- Closes the free end of a divider's M4 x 0.7 adjusting screw. It stops the nut from running off and covers the screw's end, which hands brush against.
- Datum: the face towards the nut. 4.5 mm of screw reaches past it.
- The nut's flat outer face, 14.6 mm across with an M4 hole, comes up against it at full opening.
- Jammed by the fingers at 0.35 N m, the nut pushes with about 460 N and tries to unscrew it with about 0.16 N m.
- It must stay on for the tool's life.
- Oil and damp; 20,000 needed each year.

Hands touch this end, so it is a ball, 8.8 mm in diameter, with no corner to catch. A flat 5 mm across faces the nut. Around the M4 thread that leaves a ring 0.5 mm wide, which takes 460 N at about 65 MPa.

The hole is blind, so the screw's end is hidden. It is drilled 6.7 mm deep with a flat bottom, as a pointed drill would break through, and tapped for 5.6 mm, which gives the tap room to run out and takes the 4.5 mm of screw. The far end has a 3.6 mm flat where the piece is parted off, with 0.9 mm of metal left under it.

The nut's drag acts in the loosening direction, so the ball is fitted with thread-locking compound; its hold against 0.16 N m is to be tested. It is form turned from 11SMnPb30 bar and nickel plated.

CAD program (OpenSCAD, mm):

```openscad
// End ball.

$fn = 96;

THREAD = 4;
PITCH = 0.7;
BALL_D = 8.8;
BALL_FLAT = 3.6;
BALL_NECK = 5;
BALL_THREAD = 5.6;  // depths of tap and drill
BALL_HOLE = 6.7;
TAP_DRILL = THREAD - PITCH;
BALL_MID = sqrt(pow(BALL_D, 2) - pow(BALL_NECK, 2)) / 2;
BALL_L = BALL_MID + sqrt(pow(BALL_D, 2) - pow(BALL_FLAT, 2)) / 2;
eps = 0.01;

module ball() {
    difference() {
        intersection() {
            translate([0, 0, BALL_MID])
                sphere(d = BALL_D);
            cylinder(r = BALL_D, h = BALL_L);
        }
        translate([0, 0, -eps]) {
            cylinder(d = THREAD, h = BALL_THREAD + eps);
            cylinder(d = TAP_DRILL, h = BALL_HOLE + eps);
        }
    }
}

ball();
```
